Design the piece that closes the rear of a servo motor's housing, supports the rear bearing and carries the encoder with its cover. The datum is the housing's end face: a cross 110 mm wide with 72 mm arms, a 98 H7 bore, and four M5 threads on a 109 mm circle, 13 degrees anticlockwise of the diagonals, seen from behind. A steel bearing sleeve, 45.08 mm across and 17 mm long, ends 5 mm behind the datum and brings 250 N radially and about 70 N rearwards. A 14 mm shaft passes through. The encoder's plate needs two M3 threads, 28 mm above and below the axis, on a face 9 mm behind the datum. The cover has a 69 mm bore, meets a face at 6 mm, and takes four M4 screws on the diagonals of an 85 mm circle. Winding ends leave 15 mm free ahead of the datum. IP65; 20,000 a year.

I die-cast it in A380, because bosses and ribs then come free with the shape. The outline follows the housing's cross, which keeps the corners open.

The sleeve's boss reaches 12 mm into the motor, inside the 15 mm allowed, so the bearing costs little length behind the housing. Spigot and sleeve seat are turned in one chucking, which keeps the bearing in line with the housing's bore. The spigot measures 97.96 mm, and its groove squeezes a 2 mm O-ring to 1.5 mm.

On the rear face, a round pad of 68.96 mm, 3 mm high, does two jobs: it centres the cover and gives the encoder's plate a turned seat. The M4 and M3 holes are blind, with bosses behind them, so no water can follow a thread into the motor. Ribs tie the bearing boss to the four M4 bosses. Powder coating comes last, with turned seats, joint faces and threads masked.

The part in CadQuery (millimetres):

```python
"""Rear shield."""

import math
import cadquery as cq

FRAME = 110
TIE_PCD = 109
REAR_TIE_ANGLE = 58
STOCK = 0.5  # machining stock on cast faces
DRAFT, CORE_DRAFT = 1, 2.5
CAST_ROUND, ROOT_ROUND = 1.5, 0.8
LEAD = 0.5  # lead-in chamfers
PILOT_PLAY = 0.04
TAP_DRILL = {3: 2.5, 4: 3.3, 5: 4.2, 6: 5}
CLEARANCE = {3: 3.4, 4: 4.5, 5: 5.5}
DRILL_POINT = 140
ARM_W, NOTCH_R = 72, 8  # the section is a cross; its hollow corners leave room for the mounting bolts
ARM_EDGE = 0.6
STATOR_SEAT_D = 98
SPIGOT_L, SPIGOT_BORE = 6.5, 88
RING_GROOVE_AT, RING_GROOVE_W, RING_GROOVE_DEPTH = 1.5, 2.65, 1.5
RIB_T = 3
SHIELD_T = 6
PAD_D, PAD_H = 69, 3  # centres the cover and carries the encoder
SHIELD_WEB, SHIELD_HOLE = 2.5, 20
REAR_BOSS_D, REAR_RIB_H = 53, 4
SLEEVE_OD = 45
SLEEVE_L = 17
SLEEVE_FLOOR = 5
COVER_PCD, COVER_ANGLE, COVER_BOSS_D = 85, 45, 9
COVER_THREAD, COVER_DRILL = 8.5, 10
TETHER_PCD, TETHER_BOSS_D, TETHER_THREAD, TETHER_DRILL = 56, 7, 6.5, 8


def slope(height, degrees):
    return height * math.tan(math.radians(degrees))


def outline(points):
    """A closed outline; a third number at a corner is its radius."""
    sketch = cq.Sketch().polygon([p[:2] for p in [*points, points[0]]])
    for x, y, radius in [p for p in points if len(p) == 3]:
        sketch = sketch.reset().vertices(cq.selectors.NearestToPointSelector((x, y, 0))).fillet(radius)
    return sketch.reset()


def turned(points):
    """A half section, revolved about Z."""
    return cq.Workplane("XZ").placeSketch(outline(points)).revolve(360, (0, 0, 0), (0, 1, 0))


def waste(contour, z):
    """What the lathe takes off: all between a contour and the plane z."""
    return turned([*contour, (contour[-1][0], z), (contour[0][0], z)])


def band(inner, outer, start, end):
    return turned([(inner, start), (outer, start), (outer, end), (inner, end)])


def tapped_hole(size, thread, drilled):
    """A blind tapped hole from z = 0 down, with the drill's point."""
    core = TAP_DRILL[size] / 2
    return turned([(0, 0), (size / 2, 0), (size / 2, -thread), (core, -thread), (core, -drilled), (0, -drilled - slope(core, 90 - DRILL_POINT / 2))])


def on_circle(shape, pcd, count, angle, z):
    """Copies of a shape, spread over a pitch circle at height z."""
    return (
        cq.Workplane("XY", origin=(0, 0, z))
        .polarArray(pcd / 2, angle, 360, count)
        .eachpoint(lambda place: shape.moved(place), True)
    )


def join(body, addition, radius):
    """Adds to a body and rounds the edges where the two meet."""
    parts = [body.val(), cq.Compound.makeCompound(addition.vals())]

    def where_they_meet(edge):
        middle = cq.Vertex.makeVertex(*edge.positionAt(0.5).toTuple())
        return all(middle.distance(part) < 0.001 for part in parts)

    return body.union(addition).edges().filter(where_they_meet).fillet(radius)


def cross_section():
    """The outline that housing and rear shield share."""
    end, side = FRAME / 2, ARM_W / 2
    quarter = [(end, side, ARM_EDGE), (side, side, NOTCH_R), (side, end, ARM_EDGE)]
    turns = [(1, 0), (0, 1), (-1, 0), (0, -1)]
    return outline([(x * c - y * s, x * s + y * c, radius) for c, s in turns for x, y, radius in quarter])


def spigot(seat_d, face, way):
    """The contour of a shield's spigot, from its end to the face that meets the housing."""
    r, end = (seat_d - PILOT_PLAY) / 2, face + way * SPIGOT_L
    return [(SPIGOT_BORE / 2 - 1, end), (r - LEAD, end), (r, end - way * LEAD), (r, face), (SWING, face)]


def ring_groove(seat_d, face, way):
    """The floor's radius and both flanks of the O-ring groove in a spigot."""
    return (seat_d / 2 - RING_GROOVE_DEPTH, *sorted((face + way * RING_GROOVE_AT, face + way * (RING_GROOVE_AT + RING_GROOVE_W))))


SWING = FRAME / math.sqrt(2)  # the radius that clears a flange's corners
REAR_BOSS_END = SLEEVE_FLOOR - SLEEVE_L
REAR_SPIGOT = [(COVER_PCD / 2 - COVER_BOSS_D / 2 - 1, -SPIGOT_L), *spigot(STATOR_SEAT_D, 0, -1)[1:]]
REAR_RING_GROOVE = ring_groove(STATOR_SEAT_D, 0, -1)
SLEEVE_SEAT = [(REAR_BOSS_D / 2 + 1, REAR_BOSS_END), (SLEEVE_OD / 2 + LEAD, REAR_BOSS_END), (SLEEVE_OD / 2, REAR_BOSS_END + LEAD), (SLEEVE_OD / 2, SLEEVE_FLOOR), (SHIELD_HOLE / 2 - 1, SLEEVE_FLOOR)]
REAR_FACE = [(SHIELD_HOLE / 2 - 1, SHIELD_T + PAD_H), ((PAD_D - PILOT_PLAY) / 2 - LEAD, SHIELD_T + PAD_H), ((PAD_D - PILOT_PLAY) / 2, SHIELD_T + PAD_H - LEAD),
             ((PAD_D - PILOT_PLAY) / 2, SHIELD_T), (SWING, SHIELD_T)]


def rear_shield_casting():
    spigot_end, boss_end, pad_top, floor = -SPIGOT_L - STOCK, REAR_BOSS_END - STOCK, SHIELD_T + PAD_H + STOCK, SLEEVE_FLOOR - STOCK
    register, seat, pad = STATOR_SEAT_D / 2 + STOCK, SLEEVE_OD / 2 - 0.25, PAD_D / 2 + STOCK
    flange = (
        cq.Workplane("XY", origin=(0, 0, -STOCK))
        .placeSketch(cross_section())
        .extrude(SHIELD_T + 2 * STOCK, taper=1.5 * DRAFT)
        .faces(">Z")
        .workplane()
        .hole(SPIGOT_BORE + 4)
    )
    casting = flange.union(turned([  # pad, web, spigot and bearing boss
        (SHIELD_HOLE / 2 + 0.4, pad_top), (pad - 0.1, pad_top), (pad + 0.1, SHIELD_T + STOCK), (register + 0.1, SHIELD_T + STOCK), (register + 0.1, -STOCK),
        (register - 0.1, spigot_end), (SPIGOT_BORE / 2 + slope(SHIELD_WEB - spigot_end, 3), spigot_end), (SPIGOT_BORE / 2, SHIELD_WEB, CAST_ROUND),
        (REAR_BOSS_D / 2 + slope(SHIELD_WEB - boss_end, CORE_DRAFT), SHIELD_WEB, CAST_ROUND), (REAR_BOSS_D / 2, boss_end), (seat, boss_end),
        (seat - slope(floor - boss_end, 2.3), floor, ROOT_ROUND), (SHIELD_HOLE / 2, floor)]))
    roots = [(pad + 0.1, SHIELD_T + STOCK), (register + 0.1, -STOCK)]
    casting = (
        casting.edges("%CIRCLE")
        .filter(lambda e: any(abs(e.radius() - r) + abs(e.Center().z - z) < 0.01 for r, z in roots))
        .fillet(ROOT_ROUND)
    )
    rib_l, rib_w, rib_h = (SPIGOT_BORE - REAR_BOSS_D) / 2 + 4, RIB_T + 0.5, SHIELD_WEB + 1 + REAR_RIB_H
    rib = (  # ribs out to the bosses of the cover screws
        cq.Workplane("XY")
        .rect(rib_l, rib_w)
        .workplane(offset=-rib_h)
        .rect(rib_l - 2 * slope(rib_h, 3), rib_w - 2 * slope(rib_h, 3))
        .loft()
        .val()
    )
    casting = join(casting, on_circle(rib, (REAR_BOSS_D + SPIGOT_BORE) / 2, 4, COVER_ANGLE, SHIELD_WEB + 1), ROOT_ROUND)
    cover_boss = cq.Solid.makeCone(COVER_BOSS_D / 2 - 0.5, COVER_BOSS_D / 2, SHIELD_WEB + 1 - spigot_end)
    casting = join(casting, on_circle(cover_boss, COVER_PCD, 4, COVER_ANGLE, spigot_end), ROOT_ROUND)
    tether_boss = cq.Solid.makeCone(TETHER_BOSS_D / 2 - 0.3, TETHER_BOSS_D / 2, SHIELD_WEB + 1 + STOCK)
    return join(casting, on_circle(tether_boss, TETHER_PCD, 2, 90, -STOCK), ROOT_ROUND)


shield = (
    rear_shield_casting()
    .cut(waste(REAR_SPIGOT, -20))
    .cut(waste(SLEEVE_SEAT, -20))
    .cut(waste(REAR_FACE, 20))
    .cut(band(REAR_RING_GROOVE[0], FRAME / 2, *REAR_RING_GROOVE[1:]))
    .copyWorkplane(cq.Workplane("XY", origin=(0, 0, SHIELD_T)))
    .polarArray(TIE_PCD / 2, REAR_TIE_ANGLE, 360, 4)
    .hole(CLEARANCE[5])
    .cut(on_circle(tapped_hole(4, COVER_THREAD, COVER_DRILL).val(), COVER_PCD, 4, COVER_ANGLE, SHIELD_T))
    .cut(on_circle(tapped_hole(3, TETHER_THREAD, TETHER_DRILL).val(), TETHER_PCD, 2, 90, SHIELD_T + PAD_H))
)

result = shield
```
